The gripper of a palletizing robot bolts to this part, which turns with the last joint. Heights are from the joint's output face, down negative; angles are about its axis.

Above it:
- Reducer carrier, 168 diameter, twelve M8 threads 19 deep on a 140 circle, the first at 15°; an 8 mm dowel hole at radius 54, 45°.
- A hose sleeve with 60 bore, whose 88 x 3 collar must be held against the carrier.
- The fixed reducer case begins at +5, from radius 95 outward.

Below it:
- Tools to ISO 9409-1 with a 125 pitch circle: 160 rim, 80 recess, a 10 mm pin at 0° and eleven M10 screws at 30° steps. Their face lies at −12.

Load: 5,400 N downward, 72.5 mm off the axis. Dust and splashing water. 400 a year.

Two screw patterns share 12 mm of height, so the joint's screws sit between the tool's, 15° apart, with their heads sunk. The 14 mm counterbores leave 3.7 mm under each M8 head, and the heads end 0.3 mm below the tool's face.

That thin seat decides the material. A preload of 25 kN on the 69 mm² under a head is 360 MPa, too much for common aluminium, so the flange is 42CrMo4. The load adds only 5,400/12 + 2 x 5,400 x 72.5/(12 x 70) = 1,380 N to the worst screw.

All main faces are round, so it is turned from both sides, then drilled. A 4 mm deep recess centres it on the carrier; its rim, 180 mm across, stays 1 mm below the fixed case. A second recess takes the sleeve's collar. The dowel hole is blind, and the M10 threads use the full 12 mm.

The part in build123d (millimetres):

```python
"""Tool flange. The joint's output face lies at z = -238, the tool's face at z = -250."""

import math
from types import SimpleNamespace as Sizes
from build123d import *

X, Y, Z = Vector(1, 0, 0), Vector(0, 1, 0), Vector(0, 0, 1)
FLANGE_DROP = 250
LEAD = 0.8  # lead-in chamfer
BREAK = 0.3  # on cut edges that a hand meets
REAMING = 0.5  # what a reamer takes off the diameter
PITCH = {3: 0.5, 4: 0.7, 5: 0.8, 6: 1, 8: 1.25, 10: 1.5, 12: 1.75, 16: 2, 20: 2.5}
CLEARANCE = {3: 3.4, 4: 4.5, 5: 5.5, 6: 6.6, 8: 9, 10: 11, 12: 13.5, 16: 17.5, 20: 22, 24: 25}


def evenly(count, first=0):
    return [first + 360 * k / count for k in range(count)]


RV6 = Sizes(carrier=84, bore=35, race=95, circle=90, pin=3, pins=52, throw=1.1, cam=16, body=123, rim=123, spigot=102, face_ring=39.5,
            gap=5, flange=25, disc=13, ball=10, length=70, rim_z=(5, 43), top=66, module=1.25, sun=67, planet=32, face=12,
            case_screw=8, case_circle=113, case_angles=evenly(16, 11.25), screw=8, screw_circle=70, angles=evenly(12, 15),
            wheel=130, pinion=30, wheel_module=1.5, wheel_face=14, hub=37.5, hub_race=47.5, hub_width=10, tube=32.5)
RV6_FACE = -238
DOWEL = 8
DOWEL_SUNK = 8
DOWEL_CIRCLE = 54
DOWEL_ANGLE = 45
NOTCH = 2
REGISTER = 4
WRIST_BORE = 30
TOOL_RIM, TOOL_CIRCLE, TOOL_RECESS = 80, 62.5, 40  # ISO 9409-1-125


def polar(r, angle, u=0, v=0):
    return u + r * math.cos(math.radians(angle)), v + r * math.sin(math.radians(angle))


def facing(at, out, across=None):
    """The place at a point whose z looks along out."""
    out = Vector(out).normalized()
    across = Vector(across or (Y if abs(out.X) > 0.7 else X))
    return Plane(Vector(at), across - out * across.dot(out), out).location


def belt(circles):
    """The face inside a belt round circles (u, v, r); a negative r is a hollow."""
    if len(circles) == 1:
        return Face(Wire.make_circle(circles[0][2], Plane((*circles[0][:2], 0))))
    if sum(a[0] * b[1] - a[1] * b[0] for a, b in zip(circles, circles[1:] + circles[:1])) < 0:
        circles = circles[::-1]
    pairs = list(zip(circles, circles[1:] + circles[:1]))
    normals = [math.degrees(math.atan2(b[1] - a[1], b[0] - a[0]) - math.acos((a[2] - b[2]) / math.dist(a[:2], b[:2]))) for a, b in pairs]
    edges = []
    for k, ((u, v, r), after) in enumerate(pairs):
        start, end = normals[k - 1], normals[k]
        turn = (end - start) % 360 - (360 if r < 0 else 0)
        edges.append(Edge.make_three_point_arc(*(polar(r, a, u, v) for a in (start, start + turn / 2, end))))
        edges.append(Edge.make_line(polar(r, end, u, v), polar(after[2], end, *after[:2])))
    return Face(Wire(edges))


def pad(place, circles, height, draft=0, edge=0):
    """A block on a belt outline, drafted, with its far edge rounded."""
    outline = belt(circles)
    with BuildPart() as block:
        extrude(outline, height, dir=Z, taper=draft)
        if edge:
            fillet(block.faces().sort_by(Axis.Z)[-1].edges(), edge)
    return block.part.moved(place)


def turned(profile):
    """A solid of revolution about z, through corners (r, z)."""
    corners = [p for k, p in enumerate(profile) if p != profile[k - 1]]
    with BuildPart() as body:
        with BuildSketch(Plane.XZ):
            with BuildLine():
                Polyline(*corners, close=True)
            make_face()
        revolve(axis=Axis.Z)
    return body.part


def chamfered(r, z0, z1, lead):
    """The corners of a shaft (lead below 0) or a bore with a chamfer at each end."""
    inward = math.copysign(lead, z1 - z0)
    return [(r + lead, z0), (r, z0 + inward), (r, z1 - inward), (r + lead, z1)]


def seat(at, out, r, height, cored=0, mouth=0):
    """A milled round face or bore: the middle of its floor, and the height of metal above it.
    cored: the radius that is open before; mouth: the height of a fitting bore's lead-in."""
    return Sizes(kind="seat", at=Vector(at), out=out, r=r, height=height, cored=cored, mouth=mouth)


def drilled(points, out, d, depth, reamed=False):
    return Sizes(kind="hole", points=[Vector(p) for p in points], out=Vector(out), d=d, depth=depth, tap=0, nut=0, reamed=reamed)


def tapped(points, out, size, length, pitch=None, depth=None):
    pitch = pitch or PITCH[size]
    holes = drilled(points, out, round(size - pitch + 0.01, 1), depth or length + 3 * pitch)
    holes.tap, holes.pitch, holes.length = size, pitch, length
    return holes


def cutters(feature):
    """The solids that a seat, a flat, a notch or a set of holes takes away."""
    f = feature
    if f.kind == "notch":
        vee = Face(Wire.make_polygon([(-f.length / 2, y, abs(y) - NOTCH) for y in (0, NOTCH + 1, -NOTCH - 1)]))
        return [Solid.extrude(vee, X * f.length).moved(f.place)]
    if f.kind == "flat":
        return [pad(f.place, f.circles, f.height)]
    if f.kind == "seat":
        wall = [(f.r, f.mouth - LEAD), (f.r + LEAD, f.mouth), (f.r + LEAD, f.height)] if f.mouth else [(f.r, f.height)]
        return [turned([(0, 0), (f.r, 0), *wall, (0, f.height)]).moved(facing(f.at, f.out))]
    r, drill_d = f.d / 2, f.d - REAMING * f.reamed
    mouth = [(r, -f.length), (f.tap / 2, -f.length), (f.tap / 2, 0.5)] if f.tap else [(r, 0.5)]
    drill = turned([(0, -f.depth - 0.3 * drill_d), (drill_d / 2, -f.depth), (r, -f.depth), *mouth, (0, 0.5)])
    return [drill.moved(facing(p, f.out)) for p in f.points]


def listed(features):
    return [one for feature in vars(features).values() for one in (feature if isinstance(feature, list) else [feature])]


def machine(features):
    """Cuts named features from the part that is being built."""
    add([cutter for feature in listed(features) for cutter in cutters(feature)], mode=Mode.SUBTRACT, clean=False)


def recess(r, top):
    """The corners of the register that takes a carrier, from its mouth inward."""
    return [(r + LEAD, top), (r, top - LEAD), (r, top - REGISTER)]


FLANGE_GRIP, FLANGE_R, SLEEVE_COLLAR = 3.7, 90, (44, 3)
FLANGE_CUTS = Sizes(
    counterbores=[seat((*polar(RV6.screw_circle, a), RV6_FACE - FLANGE_GRIP), -Z, 7, 9) for a in RV6.angles],
    carrier=drilled([(*polar(RV6.screw_circle, a), -FLANGE_DROP) for a in RV6.angles], -Z, CLEARANCE[RV6.screw], 13),
    tool=tapped([(*polar(TOOL_CIRCLE, a), -FLANGE_DROP) for a in evenly(12)[1:]], -Z, 10, 15, depth=13),
    pin=drilled([(TOOL_CIRCLE, 0, -FLANGE_DROP)], -Z, 10, 14, True),
    dowel=drilled([(*polar(DOWEL_CIRCLE, DOWEL_ANGLE), RV6_FACE)], Z, DOWEL, DOWEL_SUNK + 0.5, True),
)
FLANGE_OUTSIDE = [(TOOL_RIM - 1, -FLANGE_DROP), (TOOL_RIM, 1 - FLANGE_DROP), (TOOL_RIM, 8 - FLANGE_DROP), *chamfered(FLANGE_R, 8 - FLANGE_DROP, RV6_FACE + REGISTER, -BREAK)]
FLANGE_BACK = [*recess(RV6.carrier, RV6_FACE + REGISTER), (SLEEVE_COLLAR[0], RV6_FACE), (SLEEVE_COLLAR[0], RV6_FACE - SLEEVE_COLLAR[1]), (WRIST_BORE, RV6_FACE - SLEEVE_COLLAR[1])]
FLANGE_FRONT = [(TOOL_RECESS + LEAD, -FLANGE_DROP), (TOOL_RECESS, LEAD - FLANGE_DROP), (TOOL_RECESS, 6 - FLANGE_DROP),
                (WRIST_BORE + BREAK, 6 - FLANGE_DROP), (WRIST_BORE, 6 + BREAK - FLANGE_DROP)]

with BuildPart() as flange:  # ISO 9409-1-125-11-M10
    add(turned(FLANGE_OUTSIDE + FLANGE_BACK + FLANGE_FRONT[::-1]))
    machine(FLANGE_CUTS)

result = flange.part
```
